- Covers the right side of a robot's arm, in which a slide runs out and in.
- Datum: the arm's centre plane and drive-screw axis (height 0); lengths from the swing axis.
- Beam: side face 50 mm out, six M4 threads at height −20, every 116 mm from length 228.
- Moving inside along the arm: a carriage reaching 57 mm out, between heights 54 and 66; and a drive's saddle, 41.5 mm out, which must also lift out upward.
- Above: a housing moves along with its floor at height 128, and bellows 100 mm wide, held only at their ends, must not sag into the arm.
- Front: a nose plate slopes from length 840 at the beam's underside to 905 at height 44, then to 983 at 62. The cover starts at length 110.
- Oil mist and dust; knocks from pressings.
- 300 a year.

The carriage is 7 mm wider than the beam on each side, so a flat cover can't pass it. I fold the sheet outward to 68 mm at height 48 and back in to 51.5 mm at height 88. That leaves about 1.8 mm to the carriage's upper corner, and the two slanted faces stiffen a panel 873 mm long.

At height 126 the top turns inward to 43 mm from the centre. This ledge carries the edge of the bellows, passes 2 mm under the housing's floor, and leaves 1.5 mm beside the saddle, which can therefore be lifted out with the cover in place.

It is 1.5 mm DC01, laser cut and folded with straight bends only. Six M4 screws along the lower edge hold it flat against the beam, where a key reaches them from the side. The lower front corner is cut back along the sloping nose. Paint keeps off the oil.

CAD program (CadQuery, mm):

```python
"""Right arm cover."""

from math import radians, tan
import cadquery as cq

CLEAR = {3: 3.4, 4: 4.5, 5: 5.5, 6: 6.6, 8: 9, 10: 11, 12: 13.5, 16: 17}
SHEET_BREAK = 0.3
SKIN = 1.5
BEAM_Z = (-34, 30)
BEAM_END = 840
NOSE_ANGLE = 40
ARM_Y = (110, 985)
ARM_TOP = 126
TOP_SLOT_X = 43
ARM_LINE = [(51.5, -27), (51.5, -12), (68, 48), (51.5, 88), (51.5, ARM_TOP), (TOP_SLOT_X, ARM_TOP)]
ARM_SCREWS = [(228 + 116 * k, -20) for k in range(6)]
NOSE_KNEE = (BEAM_END + (44 - BEAM_Z[0]) * tan(radians(NOSE_ANGLE)), 44)


def beside(line, t):
    """The line that runs t to the left of this one."""
    points = [cq.Vector(*p) for p in line]
    left = [cq.Vector(0, 0, 1).cross(b - a).normalized() for a, b in zip(points, points[1:])]
    left = [left[0], *((a + b) * (1 / (1 + a.dot(b))) for a, b in zip(left, left[1:])), left[-1]]
    return [((p + n * t).x, (p + n * t).y) for p, n in zip(points, left)]


def folded(line, span, t=SKIN):
    """A folded sheet along y: the metal lies left of the line, and bends have an inner radius t."""
    near, far = list(line), beside(line, t)
    sheet = (
        cq.Workplane("XZ", origin=(0, span[0], 0))
        .polyline(near + far[::-1])
        .close()
        .extrude(span[0] - span[1])
    )
    middle = (span[0] + span[1]) / 2
    for k in range(1, len(line) - 1):
        a, b, c = (cq.Vector(*p) for p in line[k - 1:k + 2])
        turns_left = (b - a).cross(c - b).z > 0
        inner, outer = (far[k], near[k]) if turns_left else (near[k], far[k])
        for (x, z), r in ((inner, t), (outer, 2 * t)):
            sheet = sheet.edges(cq.selectors.NearestToPointSelector((x, middle, z))).fillet(r)
    return sheet


edge_break = SHEET_BREAK

(rear, front), low = ARM_Y, ARM_LINE[0][1]
cover = folded(ARM_LINE, (rear, front - 2))

nose = (
    cq.Workplane("YZ")
    .polyline([(BEAM_END + 8, low), (front, low), (front, 63), (NOSE_KNEE[0] + 14, 57)])
    .close()
    .extrude(80)
)
screws = (
    cq.Workplane("YZ", origin=(ARM_LINE[0][0], 0, 0))
    .pushPoints(ARM_SCREWS)
    .circle(CLEAR[4] / 2)
    .extrude(-SKIN)
)
cover = cover.cut(nose).cut(screws)

# Chamfers the cut edges on both sides of the sheet, all but those of the screw holes
long_edges = cover.edges("|Y").filter(
    lambda e: e.Center().z < low + 0.1 or e.Center().x < TOP_SLOT_X + 0.1
)
# straight edges shorter than 2 only run through the thickness
end_edges = cover.edges("not |Y").filter(
    lambda e: not e.IsClosed() and (e.geomType() != "LINE" or e.Length() > 2)
)
cover = cover.newObject(long_edges.vals() + end_edges.vals()).chamfer(edge_break)

result = cover
```
